- In each pole of a breaker, hot arc gas leaves through a duct directly above the cable lug. This part is the duct's floor and keeps the gas off live metal.
- It lies loose on the lug's flat top, 24 x 24 mm, which has a 16 mm threaded hole in its middle for the clamping screw that the key turns.
- Room: side walls 24.9 mm apart, which come down with the breaker's cover once the part lies on the lug; a vent wall and a rubber end cover 30.4 mm apart. The end cover goes on last.
- Datum: the vent wall. At 14.2 mm from it, midway between the sides, an 8 mm hexagon key (9.2 over its corners) must pass down to the lug.
- Round the key's way a plastic tube, 11.2 inside and 14 outside, comes down from the cover to 1.5 mm above the lug, and keeps the part down.
- Gas bursts of a few milliseconds at a short circuit; otherwise up to about 90 °C. The breaker works outdoors, in a box that keeps out rain but not damp air.
- 18,000 pieces a year.

Lug, walls and tube already support and hold this piece, so a flat sheet is enough. I choose vulcanised fibre: it insulates, and in an arc it gives off gas and chars slowly where many plastics would melt.

The sheet is 1.5 mm thick and just fills the room under the tube, which keeps it on the lug without a fastener. The tube's rim stands about 1.7 mm inside the edge of the lug's 16 mm hole, so the sheet bridges that step: even 100 N would bend it with only about 6 x 100 x 1.7 / (π x 16 x 1.5²) = 9 MPa, and fibre bears well over 50.

It measures 24.6 x 30.2 mm, which leaves 0.15 mm at each side and 0.1 at each end; a wider gap would let gas through to the lug. While the cover comes down, the sheet is kept central by hand from the open end.

Fibre swells in damp air, by about 0.5% along its grain and 1% across it. The grain therefore runs along the duct: lengthwise 0.15 mm of swelling stays within the 0.2 mm of play, and between the side walls 0.25 mm stays within the 0.3. A damp sheet that was cut 0.1 mm too large is squeezed by 0.05 mm either way, 0.2% at most, which fibre takes.

The hole is 10 mm. The key's corners pass with 0.4 mm to spare all round, and the tube's rim, from 11.2 to 14 mm, still lands on solid fibre and closes the key's way against gas. A punch and die blank outline and hole together, to ±0.1 mm; a steel-rule die, at about ±0.25, could leave the sheet too long for its room.

The model, in FreeCAD:

```python
"""Lug barrier. The floor of a gas duct. It lies on the cable lug, whose top is z = 0, from the vent wall to the end cover.
y runs from the breaker's middle: the vent wall's face lies at y = 58.5."""

import FreeCAD as App
import Part
from FreeCAD import Vector

SEAM = 0.1
CASE_L = 177.8
CASE_Y = CASE_L / 2
POCKET_X = 12.5
TERMINAL_Y = 72.7
KEY_HOLE = 10
LUG_BARRIER_T = 1.5
BAFFLE_T, BAFFLE_Y = 1.5, 57


def block(x0, x1, y0, y1, z0, z1, r=0):
    box = Part.makeBox(x1 - x0, y1 - y0, z1 - z0, Vector(x0, y0, z0))
    if r:
        upright = [e for e in box.Edges if e.BoundBox.ZLength > (z1 - z0) / 2]
        box = box.makeFillet(r, upright)
    return box


barrier = block(0.2 - POCKET_X, POCKET_X - 0.2, BAFFLE_Y + BAFFLE_T + SEAM, CASE_Y - SEAM, 0, LUG_BARRIER_T, r=0.5)
barrier = barrier.cut(Part.makeCylinder(KEY_HOLE / 2, LUG_BARRIER_T, Vector(0, TERMINAL_Y, 0)))

result = barrier
Part.show(result)
```
